- Carries the wrist's bend drive through a robot's forearm, between an outer tube (bore 40) and an 18 mm rod.
- Datum: the rear face of its rear bearing (35 × 55 × 10). Plus is forward.
- Drive gear: bore 35, from −31 to 0, on a flat key 8 × 5 × 25 centred at −16, seated 3.1 deep.
- Front coupling: a splined socket, module 1, 35 teeth, 25° flanks, from 759 to 783, with 5 mm of free space beyond.
- A 38 × 62 × 7 lip seal runs on the tube from 721 to 728, and is fitted over the front end.
- The rod turns in two sealed needle bearings, 24 outside and 16 long, one in each end of this part.
- Up to 60 N m at 2,000 rpm; grease at both ends.
- 200 a year.

Drawn tube of 38 × 22 mm fits the space with 1 mm to the outer tube and 2 mm to the rod, so most of its 816 mm length needs no machining. The steel is 42CrMo4, which can be hardened locally.

The ends are turned. The rear one has the 35 mm seat for bearing and gear, the front one the spline. At 37 mm over its tips the spline is smaller than the seal's 38 mm shaft size, so the seal goes on over it with a fitting sleeve. Under the lip the tube is hardened and ground to 37.9. Both mouths are bored to 23.98 for the needle bearings, which grip there.

At 60 N m the shear in the spline's relief (32/22 mm) is 60,000 × 16 / 79,900 = 12 MPa. By estimate the tube would whirl near 9,000 rpm, far above 2,000. The thinnest place is the 2.4 mm between keyseat and rear needle bearing.

The model, in CadQuery:

```python
"""J5 tube. It lies along Z, with +Z forward; the brief's datum, the rear face of the rear bearing, is at z = 181."""

import math
import cadquery as cq

FOREARM_LENGTH = 1145  # on to the wrist centre
LEAD = 1  # lead-in of seats and spigots
PLAY = 0.04  # off a spigot or shaft that slips into an H7 bore
TIGHT = 0.02  # off a keyseat, and off a seat that grips a bearing
BEARING = {6907: (35, 55, 10)}
NEEDLE_BEARING = (18, 24, 16)  # HK 1816-2RS
SPLINE_ANGLE = 25
SPLINE_PLAY = 0.04  # off each tooth of a splined shaft


class Key:
    """A parallel key to DIN 6885, and the depths of its seats in shaft and hub."""

    def __init__(self, width, height, length, in_shaft, in_hub):
        self.width = width
        self.height = height
        self.length = length
        self.in_shaft = in_shaft
        self.in_hub = in_hub


FLAT_KEY = Key(8, 5, 25, 3.1, 2.1)  # the low form, for tubes


class Spline:
    """An involute spline with side fit; the shaft has a tooth on +X."""

    def __init__(self, module, teeth, run_out):
        self.module = module
        self.teeth = teeth
        self.run_out = run_out  # the relief behind it, for the hob

    @property
    def tip(self):
        return self.module * (self.teeth + 2)

    @property
    def root(self):
        return self.module * (self.teeth - 2.5)

    @property
    def relief(self):
        return math.floor(2 * self.root - 0.2) / 2

    def flanks(self, inner, outer, play=0):
        """Three points on each flank between two diameters, anticlockwise."""
        pitch, alpha = self.module * self.teeth, math.radians(SPLINE_ANGLE)

        def half(d):
            roll = math.acos(min(1, pitch * math.cos(alpha) / d))
            return math.degrees((math.pi * self.module / 2 - play) / pitch + math.tan(alpha) - alpha - math.tan(roll) + roll)

        return [[polar(d / 2, k * 360 / self.teeth + side * half(d)) for d in (inner, (inner + outer) / 2, outer)[::-side]] for k in range(self.teeth) for side in (-1, 1)]


J5_SPLINE = Spline(1, 35, 12)


def polar(radius, angle):
    return radius * math.cos(math.radians(angle)), radius * math.sin(math.radians(angle))


R4_FACE = 104  # height of the J4 reducer's output face above its seat
GEAR_PLANE, GEAR_WIDTH = {4: 186, 5: 158, 6: 131}, 16
J4_SEAT = 812
NECK_SPIGOT = (96, 6)
NECK_SEAL = (38, 62, 7)
NECK_SEAL_AT = J4_SEAT + R4_FACE - NECK_SPIGOT[1] - 1 - NECK_SEAL[2]
J5_SHAFT_END = 205
J5_SOCKET = 24


def keyseat(key, d, middle):
    """The cutter for a key's seat, P9, in the +X side of a shaft."""
    return (
        cq.Workplane("YZ", origin=(d / 2 - key.in_shaft, 0, middle))
        .slot2D(key.length, key.width - TIGHT, 90)
        .extrude(d)
    )


def spline_gaps(spline, start, end):
    """The cutter for the gaps in a shaft that is turned to the spline's tip."""
    flanks = spline.flanks(spline.root, spline.tip + 0.2, SPLINE_PLAY)
    gaps = cq.Workplane("XY", origin=(0, 0, start)).circle(spline.tip / 2 + 1).moveTo(*flanks[-1][-1])
    for first, middle, last in flanks:
        gaps = gaps.lineTo(*first).threePointArc(middle, last)
    return gaps.close().extrude(end - start)


J5_TUBE = (NECK_SEAL[0], 22)
J5_BEARING_AT = 181
J5_KEY_AT = 165
J5_TUBE_ENDS, J5_SPLINE_LENGTH = (GEAR_PLANE[5] - GEAR_WIDTH / 2, FOREARM_LENGTH - J5_SHAFT_END + J5_SOCKET + 2), J5_SOCKET + 4
TRACK_GRIND = 0.1  # off a tube, where a lip seal runs on a hardened, ground track
J5_TRACK = (NECK_SEAL_AT - 8, J5_TUBE_ENDS[1] - J5_SPLINE_LENGTH - J5_SPLINE.run_out)
BEARING_FIT = 0.01  # k5, on a shaft under an inner ring

(start, end), shoulder, track = J5_TUBE_ENDS, J5_BEARING_AT + BEARING[6907][2], J5_TUBE[0] - TRACK_GRIND
relief = J5_TRACK[1] + J5_SPLINE.run_out
needle_seat, needle_depth, needle_lead = NEEDLE_BEARING[1] - TIGHT, NEEDLE_BEARING[2], 0.5

# (diameter, height) corners
corners = [
    # the front needle bearing's seat
    (J5_TUBE[1], end - needle_depth),
    (needle_seat, end - needle_depth),
    (needle_seat, end - needle_lead),
    (needle_seat + 2 * needle_lead, end),
    # the splined end and its relief
    (J5_SPLINE.tip - 2 * J5_SPLINE.module, end),
    (J5_SPLINE.tip, end - J5_SPLINE.module),
    (J5_SPLINE.tip, relief),
    (J5_SPLINE.relief, relief),
    (J5_SPLINE.relief, J5_TRACK[1]),
    # the seal's track and the tube
    (track, J5_TRACK[1]),
    (track, J5_TRACK[0]),
    (J5_TUBE[0], J5_TRACK[0]),
    (J5_TUBE[0], shoulder),
    # the rear bearing's seat and the gear's
    (35 + BEARING_FIT, shoulder),
    (35 + BEARING_FIT, J5_BEARING_AT - 0.5),
    (35 - PLAY / 2, J5_BEARING_AT - 1),
    (35 - PLAY / 2, start + LEAD),
    (35 - PLAY / 2 - 2 * LEAD, start),
    # the rear needle bearing's seat
    (needle_seat + 2 * needle_lead, start),
    (needle_seat, start + needle_lead),
    (needle_seat, start + needle_depth),
    (J5_TUBE[1], start + needle_depth),
]

tube = (
    cq.Workplane("XZ")
    .polyline([(d / 2, z) for d, z in corners])
    .close()
    .revolve(360, (0, 0, 0), (0, 1, 0))
    .cut(spline_gaps(J5_SPLINE, end - J5_SPLINE_LENGTH, end))
    .cut(keyseat(FLAT_KEY, 35, J5_KEY_AT))
)

result = tube
```
